- Quietens the exhaust of a compressed-air ejector beside a manned packing bench.
- Sits in a tube with a 23 mm bore, 103.4 mm long.
- Upstream, the air arrives through a coaxial 16 mm throat; downstream it leaves through a 17 mm opening. Both are in flat walls that close the tube's ends.
- Flow: up to 720 Nl/min, dry and oil-free, 5 to 45 °C.
- It mustn't throttle the flow below the throat's area, shed into it or creep along the tube.
- Replaceable by hand. 500 a year.

The lining should be as thick as the passage allows. With 3 mm of felt the bore is 17.1 mm, just wider than the 16 mm throat. The incoming jet then passes the felt's front edge instead of lifting it. At 720 Nl/min the air moves at 0.012/0.00023 = 52 m/s, so that edge matters.

A plain sleeve is enough. I cut a flat blank of polyester felt on a steel-rule die, roll it and weld the seam; the die is cheap at 500 a year.

The outside is 23.1 mm, 0.1 mm over the tube's bore, so it springs against the wall without glue and pulls out by hand. It runs the tube's full 103.4 mm, and the walls at both ends keep it from creeping.

The model, in build123d:

```python
"""Silencer felt."""

from build123d import *

BODY_L = 240
BLOCK_L = 124
HEAD_T = 32
TUBE_FLOAT = 0.6
TUBE_D = 28
TUBE_WALL = 2.5
TUBE_SOCKET_L = 10
TUBE_AT = BLOCK_L + HEAD_T - TUBE_SOCKET_L
TUBE_L = BODY_L + TUBE_SOCKET_L - TUBE_AT - TUBE_FLOAT
FELT_D, FELT_T, FELT_L = TUBE_D - 2 * TUBE_WALL + 0.1, 3, TUBE_L  # a sleeve of polyester felt with a welded seam
UP = (Align.CENTER, Align.CENTER, Align.MIN)

with BuildPart() as felt:
    Cylinder(FELT_D / 2, FELT_L, align=UP)
    Cylinder(FELT_D / 2 - FELT_T, FELT_L, align=UP, mode=Mode.SUBTRACT)

result = felt.part
```
